Renters bolt a 160 g action camera on top of a quadcopter's nose, and this piece holds it. The camera has two fingers 3 mm thick and 3 mm apart, with ends of about 7.5 mm radius, clamped by its own M5 bolt and 8 mm nut. Underneath is a flat plate, 2 mm thick, with tapped metal below it. Four M3 screws go down in two pairs, each pair 14 mm either side of the centre line; the rear pair is 17.8 mm behind the front pair. A battery pad starts 42 mm behind the front pair. The camera presses with 11 N at full thrust, 25 mm from its bolt, must keep the angle it is set to, and should survive being knocked in a crash. The shop moulds but does not print soft plastics. 3,000 are needed a year.

A rigid mount would pass every knock to the camera's fingers, so this one is moulded in TPU and gives way. Soft prongs also close easily under the bolt. With the camera's centre 25 mm from the bolt, holding 11 N takes 0.28 N m. Four faces at 5 mm mean radius and a friction of 0.3 do that with 46 N of clamping.

The middle prong is 3 mm and the gaps 3.1 mm, for 3 mm fingers. The outer prongs are 4.3 mm. The bolt hole lies 12.8 mm above the plate, and the gaps are hollowed to 8 mm radius round it, so the fingers can swing. A hexagonal pocket 1.5 mm deep keeps the nut from turning.

The base is 3.6 mm thick under the screw heads. The heel of the prongs would be the thickest spot and might sink, so a 4.5 mm deep slot hollows it from below.

CAD program (CadQuery, mm):

```python
"""Camera mount. The soft prongs close on the camera's fingers under its bolt, and give in a crash.

The nose is -x and the left side -y. The mount stands on the plate at z = 32, and its front pair of screws is at x = -77.5.
"""

import math

import cadquery as cq

ARM_T = 5
MIDDLE_T = 2
TOP_T = 2
STANDOFF_L = 23
MIDDLE_TOP = ARM_T + MIDDLE_T
ROOF = MIDDLE_TOP + STANDOFF_L
ROOF_TOP = ROOF + TOP_T
M3_CLEAR = 3.2
DRAFT = 1
CAGE_W = 14
CAGE_TOP_X = (-77.5, -59.7)
MOUNT_EDGE = [(-79, 5.5), (-83.2, 9.5), (-80.7, 17.6), (-66.7, 18.5), (-65.3, 17.3), (-56, 17.3), (-53.8, 11), (-56.3, 7)]
MOUNT_T, MOUNT_SLOPE = 3.6, 6
PLINTH_H, PLINTH_W, PLINTH_FOOT_X, PLINTH_TOP_X = 2.8, 21.8, (-78.8, -56.4), (-75.6, -57.9)
PLINTH_STEP, PLINTH_CORNER = [(-75.6, 38), (-75, 39.3), (-72.5, 39.3), (-72.2, 38)], 2
PRONG_CORNERS, PRONG_RADII = [(-76.2, 48.7), (-66.8, 52.7)], [2, 6.5]
PRONGS_W, MID_PRONG, PRONG_GAP = 17.8, 3, 3.1
MOUNT_BOLT_AT, MOUNT_BOLT_D, FINGER_R, GAP_FLOOR = (-68.8, 44.8), 5.2, 8, 41
M5_NUT_AF, M5_NUT_DEPTH = 8, 1.5
MOUNT_CORE_X, MOUNT_CORE, MOUNT_CORE_H = -61, (2.6, 15), 4.5  # hollows the heel of the prongs from below


def whole(half):
    """A symmetric outline from its one half."""
    return [*half, *[(x, -y) for x, y in reversed(half) if y]]


def pair(x, y):
    return [(x, -y), (x, y)]


def side_plane(distance):
    """The plane at that distance on the left side; its axes are x and height, and it faces outward."""
    return cq.Workplane("XZ").workplane(offset=distance)


CAGE_TOP = [at for x in CAGE_TOP_X for at in pair(x, CAGE_W)]

base = ROOF_TOP + MOUNT_T
ledge = base + PLINTH_H
plinth = [(PLINTH_FOOT_X[0], base), (PLINTH_TOP_X[0], ledge), (PLINTH_TOP_X[1], ledge), (PLINTH_FOOT_X[1], base)]
plan = [(PLINTH_FOOT_X[0], PLINTH_W / 2 - PLINTH_CORNER), (PLINTH_FOOT_X[0] + PLINTH_CORNER, PLINTH_W / 2), (PLINTH_FOOT_X[1], PLINTH_W / 2)]
prongs = [plinth[1], *PRONG_CORNERS, plinth[2]]

roof = cq.Workplane("XY").workplane(offset=ROOF_TOP)

mount = (
    cq.Workplane("XZ")
    .polyline(plinth).close().extrude(PLINTH_W / 2, both=True)
    .polyline(PLINTH_STEP).close().extrude(PLINTH_W / 2, both=True)
    .intersect(
        cq.Workplane("XY").workplane(offset=base)
        .polyline(whole(plan)).close().extrude(2 * PLINTH_H, taper=DRAFT)
    )
)
mount = mount.union(roof.polyline(whole(MOUNT_EDGE)).close().extrude(MOUNT_T, taper=MOUNT_SLOPE))
mount = mount.union(
    cq.Workplane("XZ").polyline(prongs).close().extrude(PRONGS_W / 2, both=True)
    .edges("|Y and <X").fillet(PRONG_RADII[0])
    .edges("|Y and >Z").fillet(PRONG_RADII[1])
)

gap = (
    side_plane(MID_PRONG / 2)
    .moveTo(*MOUNT_BOLT_AT).circle(FINGER_R).extrude(PRONG_GAP)
    .moveTo(MOUNT_BOLT_AT[0], GAP_FLOOR + FINGER_R).rect(4 * FINGER_R, 2 * FINGER_R).extrude(PRONG_GAP)
)
nut = (
    side_plane(PRONGS_W / 2)
    .moveTo(*MOUNT_BOLT_AT).polygon(6, M5_NUT_AF / math.cos(math.pi / 6)).extrude(-M5_NUT_DEPTH)
)
bolt = cq.Workplane("XZ").moveTo(*MOUNT_BOLT_AT).circle(MOUNT_BOLT_D / 2).extrude(PRONGS_W, both=True)
screws = roof.pushPoints(CAGE_TOP).circle(M3_CLEAR / 2).extrude(MOUNT_T)
core = roof.moveTo(MOUNT_CORE_X, 0).rect(*MOUNT_CORE).extrude(MOUNT_CORE_H, taper=DRAFT)

result = mount.cut(gap).cut(gap.mirror("XZ")).cut(nut).cut(bolt).cut(screws).cut(core)
```
